Two ball bearings in a robot's wheel need their inner rings held apart while an axle clamps the stack.

1. Bearings: 3 × 6 × 2.5 mm. The facing sides of their inner rings must stand 3.5 mm apart.
2. Each inner ring is 3.9 mm across at its face. Shields and outer rings lie beyond that and turn with the wheel at up to 3,100 rpm, while this part stands still.
3. The wheel's bore round the part is 5.4 mm.
4. The axle is 2.99 mm across, with a 0.35 mm chamfer at its tip. It is pushed in from outside after both bearings are fitted, when nobody can see or reach the part, so it must find its way through.
5. Indoor use, dry.

The year's need is 20.

The clamp force passes through this piece, so it is metal: brass C360, turned on the bar. It is parted off long and brought to its 3.5 mm length in a second set-up, since the length sets where the outer bearing sits.

Each end is a nose 3.9 mm across and 0.4 mm long, which bears on the inner ring only.

A plain 3.9 mm tube could drop 0.75 mm off the axis in the 5.4 mm bore, and the axle would hit its end. Between the noses the spacer therefore has a collar of 4.8 mm, which limits the drop to 0.3 mm. The axle's chamfer, with the play in the 3.1 mm bore, catches an offset of 0.4 mm, so the tip always enters. The collar stays 0.4 mm back from both bearings and touches nothing that turns once the axle is in.

CAD program (CadQuery, mm):

```python
"""Bearing spacer."""

import cadquery as cq

WHEEL_BEARING = (3, 6, 2.5)  # MR63ZZ
INNER_BEARING_X, OUTER_BEARING_X = 22.6, 28.6
SPACER_D = 3.9
SPACER_BORE = 3.1
SPACER_COLLAR_D, SPACER_NOSE = 4.8, 0.4  # the collar keeps the spacer within 0.3 of the axis, and the axle's tip catches 0.4
BEARING_SPACER_L = OUTER_BEARING_X - INNER_BEARING_X - WHEEL_BEARING[2]

spacer = (
    cq.Workplane("XY")
    .circle(SPACER_D / 2)
    .extrude(BEARING_SPACER_L)
    .union(
        cq.Workplane("XY", origin=(0, 0, SPACER_NOSE))
        .circle(SPACER_COLLAR_D / 2)
        .extrude(BEARING_SPACER_L - 2 * SPACER_NOSE)
    )
    .faces(">Z")
    .workplane()
    .hole(SPACER_BORE)
)

result = spacer
```
